Grippers bolt to this piece at the end of a 6 kg robot arm, and users change them often.

Front, to ISO 9409-1-31.5-4-M5:
- pilot 40 h8, 6 long; centre recess 20 H7
- four M5 threads on a 31.5 circle, at 45°
- one 5 H7 pin hole on the same circle, at 0°

Back, on the output of the last joint's reducer:
- centre bore 24, 4 deep
- six M3 threads on a 47 circle, the first at 15°
- a 3 mm hole on that circle, at 45°, 4 deep, for a locating pin that is pressed into the flange

The front face lies 13 mm ahead of the output face. A zero mark is needed at 30°, readable against a fixed ring behind the flange. Peak loads are 23 N m about the axis and 29 N m of tilt. Coolant mist is always present. We need 300 a year.

Frequent gripper changes wear the M5 threads, and aluminium threads would strip first. The flange is therefore turned from 42CrMo4 and blackened. The black layer holds oil but hardly stops rust by itself, so against the mist the flange is oiled when new and again at each gripper change. It is small, so steel costs little mass.

The two screw circles decide the form. The gripper's 31.5 mm circle lies inside the 40 mm pilot. The reducer's 47 mm circle lies outside it, on a rim 57 mm across and 7 mm thick. There the M3 heads are sunk 3.2 mm, so they stay clear of the gripper and can be reached from the front. At 29 N m of tilt the worst screw takes 4 × 29 / (6 × 0.047) = 0.41 kN.

A spigot 3 mm long centres the flange in the 24 mm bore without touching its floor, and a diamond pin, pressed into the flange's 3 H7 hole, fixes its angle. A small notch in the rim at 30° is the zero mark.

The model, in CadQuery:

```python
"""Tool flange. Z runs forward along its axis: the reducer's output face lies at Z = 97, the front face at Z = 110."""

import cadquery as cq

FLANGE_OUT = 110
LEAD = 0.5  # lead-in chamfer of seats and spigots
PLAY = 0.02
CLEAR = {3: 3.4, 4: 4.5, 5: 5.5, 6: 6.6, 8: 9, 10: 11}
HEAD = {3: 5.5, 4: 7, 5: 8.5, 6: 10, 8: 13, 10: 16}

# Strain wave unit
GEAR_J6_LONG = 26
GEAR_J6_OUTPUT_CIRCLE = 47
GEAR_J6_OUTPUT_THREAD = 3
GEAR_J6_SEAT = (24, 4)  # diameter and depth of the output's centre bore
GEAR_J6_DOWEL = 3  # in the output, between two of its bolts

BARREL_FRONT = 71
TOOL_R, TOOL_BACK = 28.5, BARREL_FRONT + GEAR_J6_LONG
TOOL_PILOT, TOOL_RECESS, TOOL_CIRCLE, TOOL_PIN = (40, 6), (20, 6), 31.5, (5, 7)
TOOL_SCREW = 5
TOOL_SUNK = 3.2

ZERO_TURN = 30
ZERO_MARK = 1.5

spigot, back = (GEAR_J6_SEAT[0] - PLAY) / 2, TOOL_BACK - GEAR_J6_SEAT[1] + 1
pilot, shoulder = (TOOL_PILOT[0] - PLAY) / 2, FLANGE_OUT - TOOL_PILOT[1]
recess, floor = TOOL_RECESS[0] / 2, FLANGE_OUT - TOOL_RECESS[1]

profile = [
    (0, back),
    (spigot - LEAD, back),
    (spigot, back + LEAD),
    (spigot, TOOL_BACK),
    (TOOL_R - LEAD, TOOL_BACK),
    (TOOL_R, TOOL_BACK + LEAD),
    (TOOL_R, shoulder - LEAD),
    (TOOL_R - LEAD, shoulder),
    (pilot, shoulder),
    (pilot, FLANGE_OUT - 0.3),
    (pilot - 0.3, FLANGE_OUT),
    (recess + LEAD, FLANGE_OUT),
    (recess, FLANGE_OUT - LEAD),
    (recess, floor),
    (0, floor),
]

shoulder_plane = cq.Workplane("XY", origin=(0, 0, shoulder))
front_plane = cq.Workplane("XY", origin=(0, 0, FLANGE_OUT))
mark_plane = cq.Workplane("XY", origin=(0, 0, shoulder - 3))

flange = cq.Workplane("XZ").polyline(profile).close().revolve(360, (0, 0, 0), (0, 1, 0))

# Output bolts and dowel
flange = (
    flange.copyWorkplane(shoulder_plane)
    .polarArray(GEAR_J6_OUTPUT_CIRCLE / 2, 15, 360, 6)
    .cboreHole(CLEAR[GEAR_J6_OUTPUT_THREAD], HEAD[GEAR_J6_OUTPUT_THREAD] + 0.5, TOOL_SUNK)
    .copyWorkplane(shoulder_plane)
    .polarArray(GEAR_J6_OUTPUT_CIRCLE / 2, 45, 360, 1)
    .hole(GEAR_J6_DOWEL)
)

# Tool screws and pin
flange = (
    flange.copyWorkplane(front_plane)
    .polarArray(TOOL_CIRCLE / 2, 45, 360, 4)
    .hole(TOOL_SCREW)
    .copyWorkplane(front_plane)
    .pushPoints([(TOOL_CIRCLE / 2, 0)])
    .hole(*TOOL_PIN)
)

# Zero mark, milled into the rim
mark_start, mark_end = TOOL_R - 0.3, TOOL_R + 1
flange = (
    flange.copyWorkplane(mark_plane)
    .polarArray((mark_start + mark_end) / 2, ZERO_TURN, 360, 1)
    .slot2D(mark_end - mark_start + ZERO_MARK, ZERO_MARK)
    .cutBlind(4)
)

result = flange
```
